- Job: take the drive from a small steel pinion and pass it to a second pinion fixed in its bore, late in a servo's gear train.
- Datum: the wheel's axis; z = 0 is the face against which the second pinion's teeth seat, and the wheel lies above it. Sizes in mm.
- Driving pinion: hardened, 10 teeth, module 0.4, shift +0.4, 20°, 9 away, z −0.6 to 1.9. The ratio is 3.5 to 1.
- Second pinion's spigot: 4.53 diameter, 1.9 long. Its end, not the wheel, must touch the thrust face at z 2.0.
- Other gears turn below z −0.6, and a 6.9 shaft collar stands 11 away.
- 0.56 N m at stall, reversing, greased, up to 70 °C.
- We can't grind bores under 3 mm.
- 50,000 a year.

Height is the problem: the spigot is 1.9 mm long and must stand proud, so the wheel can be only 1.8 mm thick. At 7 mm radius the stall torque puts 80 N on a tooth, and 80 / (1.8 x 0.4 x 0.3) = 370 MPa at the root. Brass yields at about 310 MPa, so I use 16MnCr5, hobbed and then case-hardened.

Ratio and centres give 35 teeth of module 0.4 with a shift of −0.4. That makes the wheel 14.5 mm across and leaves 0.3 mm to the shaft collar.

The bore is 4.5 mm, up to 0.03 tight on the spigot, so the press alone carries the torque. Hardening moves a bore by about as much as that fit, but at 4.5 mm it can be ground afterwards. A 0.1 mm countersink on the seating side leads the spigot in. The web is left solid: there is little mass to save in 1.8 mm.

The part in CadQuery (millimetres):

```python
"""Third wheel, drawn upside down to the brief: the second pinion's teeth seat at z = 1.8, where the bore is countersunk."""

import math
import cadquery as cq

WHEEL_3 = (0.4, 35, -0.4)
PRESSURE_ANGLE, BACKLASH = 20, 0.025
WHEEL_3_T = 1.8
SEAT_3_D = 4.5
EDGE = 0.1


def tip_d(gear):
    module, teeth, shift = gear
    return module * (teeth + 2 + 2 * shift)


def root_d(gear):
    return tip_d(gear) - 4.5 * gear[0]


def tooth_outline(gear):
    """Involute spur gear with round roots and a tooth on +X."""
    module, teeth, shift = gear
    alpha, pitch = math.radians(PRESSURE_ANGLE), 2 * math.pi / teeth
    base, root, tip = module * teeth / 2 * math.cos(alpha), root_d(gear) / 2, tip_d(gear) / 2
    half_tooth = (math.pi / 2 + 2 * shift * math.tan(alpha) - BACKLASH / module) / teeth + math.tan(alpha) - alpha

    def polar(radius, angle):
        return radius * math.cos(angle), radius * math.sin(angle)

    def flank(radius, side, centre):
        roll = math.acos(min(base / radius, 1))
        return polar(radius, centre + side * (half_tooth - math.tan(roll) + roll))

    foot = root + 0.3 * module
    start = max(base, foot)
    radii = [start + (tip - start) * (k / 4) ** 1.5 for k in range(5)]
    outline = cq.Workplane("XY").moveTo(*flank(foot, -1, 0))
    for centre in (k * pitch for k in range(teeth)):
        if foot < base:
            outline = outline.lineTo(*flank(base, -1, centre))
        outline = (
            outline.spline([flank(r, -1, centre) for r in radii[1:]], includeCurrent=True)
            .threePointArc(polar(tip, centre), flank(tip, 1, centre))
            .spline([flank(r, 1, centre) for r in radii[-2::-1]], includeCurrent=True)
        )
        if foot < base:
            outline = outline.lineTo(*flank(foot, 1, centre))
        outline = outline.threePointArc(polar(root, centre + pitch / 2), flank(foot, -1, centre + pitch))
    return outline.close()


gear = WHEEL_3
thickness = WHEEL_3_T
seat_d = SEAT_3_D

result = (
    tooth_outline(gear)
    .extrude(thickness)
    .faces(">Z")
    .workplane(origin=(0, 0, thickness))
    .cskHole(seat_d, seat_d + 2 * EDGE, 90)
)
```
